Each side of a rig's rear carrier needs an upright side that ties the deck edges together and carries the covers. Measure from the floor under the rear axle. Its outer face lies 1,000 mm from the rig's centre. A deck with its top at 1,000 mm meets it from 635 to 2,655 mm behind the axle, carrying machines of up to 520 kg. A mudguard meets it at 1,312 to 1,320 mm. The tyre is 1,140 mm in diameter. Removable doors run from 2,620 mm behind to 655 mm ahead, between 1,018 and 1,866 mm high, with a hood above. Below them, removable skirts run from 635 to 2,105 mm behind, up to 1,012 mm high. On the right, a battery box 520 mm long and 262 mm high slides in, centred 1,825 mm behind, its foot at 652 mm. Strand passes 2,505 mm behind, at 800 mm. Keep 250 mm of ground clearance. Forty a year.

A flat plate can serve both sides, so I make one part with every opening and accept a spare battery window on the left. It is cut from 12 mm S355, 3,310 mm long and 1,545 mm high, and welded to the deck and mudguard edges. The 12 mm also gives the 27 M8 cover bolts a thread of one and a half diameters, so no nuts are needed behind the covers. The skirts' top five holes are centred at 970 mm, which leaves 14 mm between them and the deck's underside, so the welds above and below the deck both run through. At 985 mm they would reach 1 mm above that underside, and the lower weld would fill their threads. I ask the skirts' designer to set the matching holes at 970 mm too, 15 mm lower, and to move the middle one over the battery window 50 mm forward, to 1,775 mm behind the axle, where it clears the opening in that skirt.

The wheel arch starts 635 mm behind the axle, 65 mm clear of the tyre, and its top at 1,310 mm runs just under the mudguard. Three large openings behind the doors leave a frame for them to close on. The battery window is 544 mm long, 12 mm more than the box at each end. The strand gets a 70 mm hole. The lower edge is 375 mm above the floor at its lowest.

CAD program (CadQuery, mm):

```python
"""Side frame.

x runs forward from the steering hinge, which is 1765 ahead of the rear axle; y runs up from the floor; z is the plate's thickness.
"""

import cadquery as cq

DECK_T = 12


def grid(w, h, x=0, y=0, nx=2, ny=2):
    """nx by ny points, w by h over all, about x, y."""
    return [(x + w * (i - (nx - 1) / 2) / max(nx - 1, 1), y + h * (j - (ny - 1) / 2) / max(ny - 1, 1)) for i in range(nx) for j in range(ny)]


def window(x0, x1, y0, y1, r):
    """A cutter for a window with rounded corners."""
    return (
        cq.Workplane("XY")
        .center((x0 + x1) / 2, (y0 + y1) / 2)
        .rect(x1 - x0, y1 - y0)
        .extrude(DECK_T)
        .edges("|Z")
        .fillet(r)
    )


GUARD_Z = 1320  # top of the rear mudguards
ARCH_Y = -2400
DOOR_Y = (-4385, -3975, -2420, -1110)
ARCH = [(ARCH_Y, 1018), (-2105, GUARD_Z - 10), (-1420, GUARD_Z - 10), (DOOR_Y[3], 1215)]
TAIL_DOOR_BOLTS = grid(340, 798, -4183, 1442)
MID_DOOR_BOLTS = grid(1480, 798, -3198, 1442)
ARCH_DOOR_BOLTS = [(-2385, 1150), (-2385, 1841), (-1145, 1841), (-1145, 1290)]
# The skirts' top bolts stay clear of the weld under the deck
TAIL_SKIRT_BOLTS = [(-3835, 970), (-3540, 970), (-3350, 970), (-3350, 490), (-3835, 610)]
JACK_SKIRT_BOLTS = [(-3270, 970), (-3270, 740), (-3270, 470), (-2440, 970), (-2440, 470)]
REAR_HOOD_BOLTS = [(y, 1896) for y in (-4200, -3350, -2500)]
FRONT_HOOD_BOLTS = [(y, 1896) for y in (-2340, -1190)]
SIDE_BOLTS = TAIL_DOOR_BOLTS + MID_DOOR_BOLTS + ARCH_DOOR_BOLTS + TAIL_SKIRT_BOLTS + JACK_SKIRT_BOLTS + REAR_HOOD_BOLTS + FRONT_HOOD_BOLTS
SKIRT_WINDOW = (-2880, -2640, 440, 630, 20)
STRAND_INLET = (-4270, 800)

outline = [(-4420, 730), (-3870, 575), (-3200, 400), (-2480, 375), (ARCH_Y, 420), *ARCH, (DOOR_Y[3], 1920), (-4420, 1920)]
doors = [(-4330, -4035, 1070, 1826, 20), (-3915, -2480, 1070, 1826, 20), (-2360, -1170, 1370, 1826, 20)]

# The plate, with the top corners of the wheel arch rounded
result = (
    cq.Workplane("XY")
    .polyline(outline)
    .close()
    .extrude(DECK_T)
    .edges(cq.selectors.BoxSelector((-2115, GUARD_Z - 20, 1), (-1410, GUARD_Z, DECK_T - 1)))
    .edges("|Z")
    .fillet(60)
)

for size in [*doors, (-3862, -3318, 636, 950, 10), SKIRT_WINDOW, (-4130, -3930, 880, 935, 15)]:
    result = result.cut(window(*size))

result = (
    result.faces(">Z")
    .workplane(origin=(0, 0, 0))
    .pushPoints(SIDE_BOLTS)
    .hole(8)
    .faces(">Z")
    .workplane(origin=(0, 0, 0))
    .pushPoints([STRAND_INLET])
    .hole(70)
)
```
